On the side of a robot's elbow, a wiring box is closed by this cover. The arm's harness enters through the cover, and its plugs are mated behind it.

Datum: the elbow axis; x forward, z up, y outward from the box's joint face.
- Joint rim: x 153 to 283, z 110 to 263, with rounded corners. The two front corners are cut off, from (x, z) = (256, 110) to (283, 140) and from (283, 236) to (250, 263).
- M5 threads at (x, z): (160, 176), (166, 250), (243, 256), (276, 226), (276, 150), (238, 117).
- Plugs fill about x 180 to 255, z 170 to 215, and reach y 45.
- The harness arrives from behind and below at 45°. It is held in a rubber cuff of 50 mm diameter, 14 mm long, whose axis meets the cuff's outer face at x 147, y 30, z 96. Plugs must pass the empty hole.
- Spatter and knocks outside.
- 1,500 a year.

The shape is a dome with an angled pipe running into it. Sheet metal would need several welded pieces. At 1,500 a year a gravity die pays, and A356 fills a 4 mm wall.

The dome stands 64 mm off the joint and leaves 60 mm inside, well over the plugs' 45. The tight place is behind them: at y 45 the sloping rear wall stands at x 179, 1 mm from the plugs, which hang on their wires and can give. It narrows outward, so the die draws. The sides bend inward 34 mm off the joint on the inside, but at 36 mm on the outside. If both bent at 34, the wall there would be 3.4 mm at the rear and only 2.8 in the upper rear corner; the 2 mm between them keep it at 4 mm or more all round. The snout points back and down at 45°, 58 mm wide round a 50 mm bore, which again leaves 4 mm. A round pipe in that place would be undercut beneath. I carry its sides straight down to the joint plane instead, as an arch. The bore runs across the die's draw, so one sand core forms it together with the hollow dome.

A 6 mm flange carries six 5.5 mm screw holes. The joint face is the only milled surface; the rubber cuff fits itself to the cast bore.

The part in FreeCAD (millimetres):

```python
"""Side cover. The origin is on the elbow axis, x forward, z up. The joint face lies on y = -150, and outward is -y."""

import FreeCAD as App
import Part
from FreeCAD import Vector

CLEAR = {5: 5.5}  # ISO 273
CUFF_D = 50
SIDE_BOX_Y, SIDE_COVER_TOP, SIDE_FLANGE = -150, -214, 6
# A rim is a row of corners (u, v, radius), anticlockwise.
SIDE_BOX_RIM = [(153, 110, 24), (256, 110, 30), (283, 140, 30), (283, 236, 30), (250, 263, 30), (153, 263, 30)]
SIDE_DOME_RIM = [(186, 138, 22), (246, 138, 14), (264, 160, 14), (264, 216, 14), (248, 230, 14), (186, 230, 26)]
SNOUT, SNOUT_W, SNOUT_L = Vector(147, -180, 96), 58, 86
SIDE_COVER_TAPS = [(160, 176), (166, 250), (243, 256), (276, 226), (276, 150), (238, 117)]


def point(axis, level, p):
    return Vector(p.x, level, p.y) if axis == "Y" else Vector(p.x, p.y, level)


def outline(rim, axis, level, grow=0):
    """The wire of a rim, square to an axis."""
    corners = [Vector(u, v, 0) for u, v, _ in rim]
    normals = []
    for a, b in zip(corners, corners[1:] + corners[:1]):
        side = b - a
        normals.append(Vector(side.y, -side.x, 0).normalize())

    # For each corner: where the outline meets its circle, the middle, where it leaves
    bends = []
    for k, (_, _, r) in enumerate(rim):
        before, after = normals[k - 1], normals[k]
        between = before + after
        centre = corners[k] - between * (r / (1 + before.dot(after)))
        between.normalize()
        bends.append([point(axis, level, centre + way * (r + grow)) for way in (before, between, after)])

    edges = []
    for (start, middle, end), following in zip(bends, bends[1:] + bends[:1]):
        if (end - start).Length > 1e-6:
            edges.append(Part.Arc(start, middle, end).toShape())
        edges.append(Part.LineSegment(end, following[0]).toShape())
    return Part.Wire(edges)


def edges_at(shape, y):
    return [e for e in shape.Edges if abs(e.BoundBox.Center.y - y) < 1e-3]


SNOUT_MOUTH = App.Placement(SNOUT, App.Rotation(Vector(0, 1, 0), Vector(1, 0, -1), Vector(-1, 0, -1), "ZXY"))


def side_dome(wall):
    foot = outline(SIDE_BOX_RIM, "Y", SIDE_BOX_Y + 2 + bool(wall), -11 - wall)
    top = outline(SIDE_DOME_RIM, "Y", SIDE_COVER_TOP + wall, -wall)
    bend = SIDE_BOX_Y - (34 if wall else 36)  # the outside bends later than the core, so that the wall doesn't thin there
    dome = Part.makeLoft([foot, outline(SIDE_BOX_RIM, "Y", bend, -14 - wall), top], True, True)
    return dome.makeFillet(9 - wall, edges_at(dome, SIDE_COVER_TOP + wall))


def side_cover_skin():
    joint, half = SIDE_BOX_Y + 2 - SNOUT.y, SNOUT_W / 2
    arch = [(-half, -half + 0.6, half - 2), (joint, -half - 0.8, 0), (joint, half + 0.8, 0), (-half, half - 0.6, half - 2)]
    snout = Part.Face(outline(arch, "Z", -SNOUT_L)).extrude(Vector(0, 0, SNOUT_L + 1))
    snout = snout.transformed(SNOUT_MOUTH.toMatrix())
    mouth = SNOUT_MOUTH * App.Placement(Vector(0, 0, 0), App.Rotation(Vector(0, 1, 0), -1.5))
    snout = snout.cut(Part.makeBox(100, 100, 10, Vector(-50, -50, 0)).transformed(mouth.toMatrix()))

    flange = Part.makeLoft([outline(SIDE_BOX_RIM, "Y", SIDE_BOX_Y - SIDE_FLANGE, -0.3),
                            outline(SIDE_BOX_RIM, "Y", SIDE_BOX_Y + 2)], True, True)
    flange = flange.makeFillet(1.5, edges_at(flange, SIDE_BOX_Y - SIDE_FLANGE))
    return snout.fuse(flange).fuse(side_dome(0)).removeSplitter()


def side_cover_room():
    cuff = Part.makeCylinder(CUFF_D / 2, SNOUT_L + 2, Vector(0, 0, -SNOUT_L))
    return side_dome(4).fuse(cuff.transformed(SNOUT_MOUTH.toMatrix()))


cover = side_cover_skin().cut(side_cover_room())

# joint face
cover = cover.cut(Part.makeBox(190, 4.5, 220, Vector(108, SIDE_BOX_Y, 58)))

# screws
for x, z in SIDE_COVER_TAPS:
    cover = cover.cut(Part.makeCylinder(CLEAR[5] / 2, SIDE_FLANGE + 1.5, Vector(x, SIDE_BOX_Y + 1, z), Vector(0, -1, 0)))

result = cover
Part.show(result)
```
